This is the lower front body panel of a driverless van, a cover over cables and cooling fans that closes the space between the bumper and an upper panel. From the box's front wall and the ground, the box is 1,300 mm wide, the bumper's top is 631 mm up at its rear edge, 96 mm ahead of the wall, and falls 1.5° forward, and the upper panel begins at 1,313 mm; on each side an aluminium bracket inside the flank offers M5 threads 50 mm ahead of the wall at heights of 691, 982 and 1,266 mm, a camera pod is fixed outside by two M4 screws 60 mm apart with its cable between them, 121 mm ahead and 1,072 mm up, and an 18 mm microphone sits centrally just below the upper panel. It may reach 400 mm ahead of the wall, meets rain, stones and up to 40 K of warming, has to look finished, and 100 are made a year.

A panel 1.3 m wide and 0.68 m high, at 100 a year, calls for thermoforming: one raised tool and 7 mm ABS sheet, trimmed and painted. Over the tool's front, flanks and trimmed-off ends the sheet stretches from 1.0 to about 2.2 m², which leaves a wall of about 3 mm.

The sheet is drawn forward over the tool, so the flanks lean in 3° to release. The front is a barrel of 2,400 mm radius, which stiffens a large thin face better than a flat would. Edges are rounded about 40 mm to keep the sheet from thinning there. A formed step behind the front face looks like a panel joint and stiffens the flanks. Below 672 mm the face tucks back toward the bumper.

Trim lines leave 3 mm above the bumper's rear edge, growing to about 9.6 mm at the front, 4 mm below the upper panel and 2.5 mm at the box.

ABS grows more than the aluminium brackets: 575 mm × 67 × 10⁻⁶ × 40 K = 1.5 mm between the outer screws. The six fixing holes are therefore 10 mm, for 8 mm collars that let the shell slide. Pod screws get 4.5 mm holes, their cables 12 mm, and the microphone 18 mm.

The holes also let the shell sink 1 mm on its collars, which sets the height of the lower edge. Trimmed at 632 mm, it would clear the bumper's rear edge by only that 1 mm and could touch it; at 634 mm, nearly 2 mm stay free with the shell sunk and warm.

The part in build123d (millimetres):

```python
"""Lower nose. z is the height above the ground, +x the van's left and +y its rear; the box's front wall lies at y = -395."""

import re
from functools import cache
from math import radians, tan
from build123d import *

HALF = 650  # half the width over the box
BOX_FRONT = -395
SKIN, DRAFT = 3, 3  # wall and draft of the thermoformed panels
NOSE_Y, NOSE_R, NOSE_LEAN, NOSE_REAR, NOSE_LOW, SEAM_Z, SEAM = -730, 2400, 1.8, BOX_FRONT - 2.5, 634, 1311, 4  # the lower edge lies 3 above the bumper, as the shell can sink 1 on its collars
NOSE_CORNER = 40
NOSE_JOINT, NOSE_STEP, NOSE_STEP_R = 30, 2, 25  # the joint behind the front panel is a formed step
NOSE_BAND_Z, NOSE_BAND_LEAN = 672, 0.25
NOSE_SCREW_Y, NOSE_SCREW_Z = -445, (691, 982, 1266, 1331, 1622)
WHITE = "#f1f2f0 paint"
LEFT = (1, 0, 0)
AFT = (0, 1, 0)
FORE = (0, -1, 0)
UP = (0, 0, 1)
DOWN = (0, 0, -1)
CLEAR = {3: 3.4, 4: 4.5, 5: 5.5, 6: 6.6, 8: 9, 10: 11, 12: 12.5}
SHELL_HOLE = 10
CUT, KEEP, HOME = Mode.SUBTRACT, Mode.INTERSECT, Location()


def at(origin, z=UP, x=None):
    """A place whose z axis points along z."""
    z = Vector(z).normalized()
    x = Vector(x or (AFT if abs(z.X) > 0.9 else LEFT))
    return Location(Plane(origin, x - z * x.dot(z), z))


def grid(place, dx, dy):
    """The corners of a rectangle about a place; two places if one side is 0."""
    return [place * Pos(x, y) for x in sorted({-dx / 2, dx / 2}) for y in sorted({-dy / 2, dy / 2})]


def block(xs, ys, zs, r=0, mode=Mode.ADD, on=HOME):
    """A block between limits (one number: either side of 0), its upright edges rounded."""
    (x0, x1), (y0, y1), (z0, z1) = (v if isinstance(v, tuple) else (-v, v) for v in (xs, ys, zs))
    prism([(x0, y0), (x1, y0), (x1, y1), (x0, y1)], z0, z1, r, mode, on)


def rounded(corners, r=0):
    """A sketch of a polygon; a corner's third number is its own radius."""
    with BuildSketch() as sketch:
        with BuildLine():
            Polyline(*[c[:2] for c in corners], close=True)
        make_face()
        for corner in corners:
            if radius := corner[2] if len(corner) > 2 else r:
                fillet(sketch.vertices().sort_by_distance((*corner[:2], 0))[0], radius)
    return sketch.sketch


def prism(corners, z0, z1, r=0, mode=Mode.ADD, on=HOME):
    extrude(on * Pos(0, 0, z0) * rounded(corners, r), z1 - z0, dir=Plane(on).z_dir, mode=mode)


def rod(d, z0, z1, *places, mode=Mode.ADD):
    with Locations(*[place * Pos(0, 0, (z0 + z1) / 2) for place in places or [HOME]]):
        Cylinder(d / 2, abs(z1 - z0), mode=mode)


def turned(profile, r=0, mode=Mode.ADD, on=HOME):
    """A revolved profile of (radius, z)."""
    revolve(on * Rot(90, 0, 0) * rounded(profile, r), Axis(on.position, Plane(on).z_dir), mode=mode)


def facet(point, normal):
    return Plane(point, z_dir=normal)


def flipped(plane):
    """The same facet on the other side of the van."""
    return facet(*[(-v.X, v.Y, v.Z) for v in (plane.origin, plane.z_dir)])


def paired(*planes):
    return [*planes, *[flipped(p) for p in planes if abs(p.z_dir.X) > 1e-6]]


def spot(plane, x=None, y=None, z=None, side=1):
    """The place on a facet with two given coordinates: z points out of it, x lies level."""
    given = Vector(x or 0, y or 0, z or 0)
    free = Vector(x is None, y is None, z is None)
    p, n = given + free * ((plane.origin - given).dot(plane.z_dir) / free.dot(plane.z_dir)), plane.z_dir
    return at((side * p.X, p.Y, p.Z), (side * n.X, n.Y, n.Z), (-n.Y, side * n.X, 0))


def lump(facets, r, inset, stock=None):
    """The body behind the facets with all edges rounded to r, made smaller all round by inset."""
    with BuildPart() as body:
        add(stock) if stock else Box(8000, 8000, 8000)
        for plane in facets:
            split(bisect_by=plane.offset(-r), keep=Keep.BOTTOM)
        offset(amount=r - inset, kind=Kind.ARC)
    return body.part


LEAN = tan(radians(DRAFT))
PIECES = {}


def listed(entry):
    def register(make):
        folder = make.__name__.removeprefix("make_")
        name = re.sub(r"\bm(?=\d)", "M", folder.replace("_", " ").capitalize())
        PIECES[name] = entry if "bought" in entry else {"folder": folder, **entry}
        return cache(make)
    return register


def made(material, finish, **more):
    return listed({"material": material, "finish": finish, **more})


FLANK = facet((HALF, NOSE_REAR, 0), (1, -LEAN, 0))
CHEEK = facet((640, -622, 0), (0.375, -1, 0))
SHOULDER_FACE = facet((490, -662, 1730), (0.5, -0.3, 1))
NOSE_SIDES = (FLANK, facet((640, -606, 1645), (1, -0.35, 0.55)), SHOULDER_FACE)
NOSE_AXIS = Pos(0, NOSE_Y, SEAM_Z) * Rot(-NOSE_LEAN, 0, 0) * Pos(0, NOSE_R)
SCREW_PITCH = {"Head lamp": 126, "Bumper camera": 44, "Contact edge": 440, "Corner lidar": 110, "Light sensor": 46, "Flank pod": 60, "Side sensor": 60, "Marker lamp": 36, "Tail lamp": 100}
FLANK_PODS = [spot(FLANK, y=-516, z=1072, side=s) for s in (1, -1)]


def pierce(d, places):
    rod(d, -SKIN - 1, 1, *places, mode=CUT)


def pierce_for(fittings):
    pierce(CLEAR[4], [p for name, place in fittings for p in grid(place, SCREW_PITCH[name], 0)])
    pierce(12, [place for _, place in fittings])


def shell(skin, xs, ys, zs):
    """The wall between a skin and the tool inside it, trimmed to limits."""
    add(skin(0))
    add(skin(SKIN), mode=CUT)
    block(xs, ys, zs, mode=KEEP)


def nose_barrel(inset):
    with BuildPart() as part:
        rod(2 * (NOSE_R - inset), -900, 900, NOSE_AXIS)
    return part.part


def limit(way, value):
    """A plain facet that closes a body where it is trimmed or hidden."""
    return facet([abs(v) * value for v in way], way)


def nose_surround(inset, *limits):
    """What lies behind the front panel's joint."""
    return lump(paired(*NOSE_SIDES, CHEEK.offset(-NOSE_JOINT), *limits), NOSE_STEP_R, inset, nose_barrel(NOSE_JOINT + NOSE_STEP_R))


@cache
def lower_nose_skin(inset):
    limits, r, band = (limit(AFT, -300), limit(UP, SEAM_Z + NOSE_CORNER), limit(DOWN, NOSE_LOW - NOSE_CORNER)), NOSE_R - NOSE_CORNER, NOSE_BAND_Z - SEAM_Z
    with BuildPart() as barrel:
        turned([(0, 100), (r, 100), (r, band), (r - 200 * NOSE_BAND_LEAN, band - 200), (0, band - 200)], on=NOSE_AXIS)
    undercut = facet(CHEEK.origin + (0, 0, NOSE_BAND_Z), CHEEK.z_dir + (0, 0, -NOSE_BAND_LEAN))
    with BuildPart() as part:
        add(lump(paired(FLANK.offset(-NOSE_STEP), CHEEK, undercut, *limits), NOSE_CORNER, inset, barrel.part))
        add(nose_surround(inset, *[plane.offset(5) for plane in limits]))
    return part.part


def nose_screws(upper):
    return [spot(FLANK, y=NOSE_SCREW_Y, z=z, side=s) for s in (1, -1) for z in NOSE_SCREW_Z if (z > SEAM_Z) == upper]


NOSE_EYE = NOSE_AXIS * at((0, -NOSE_R, -29), FORE)


@made("ABS", WHITE)
def make_lower_nose():
    with BuildPart() as part:
        shell(lower_nose_skin, 700, (-900, NOSE_REAR), (NOSE_LOW, SEAM_Z - SEAM / 2))
        pierce(SHELL_HOLE, nose_screws(False))
        pierce_for([("Flank pod", p) for p in FLANK_PODS])
        pierce(18, [NOSE_EYE])
    return part.part


SCREW_PITCH["Charging pad"] = 50

result = make_lower_nose()
```
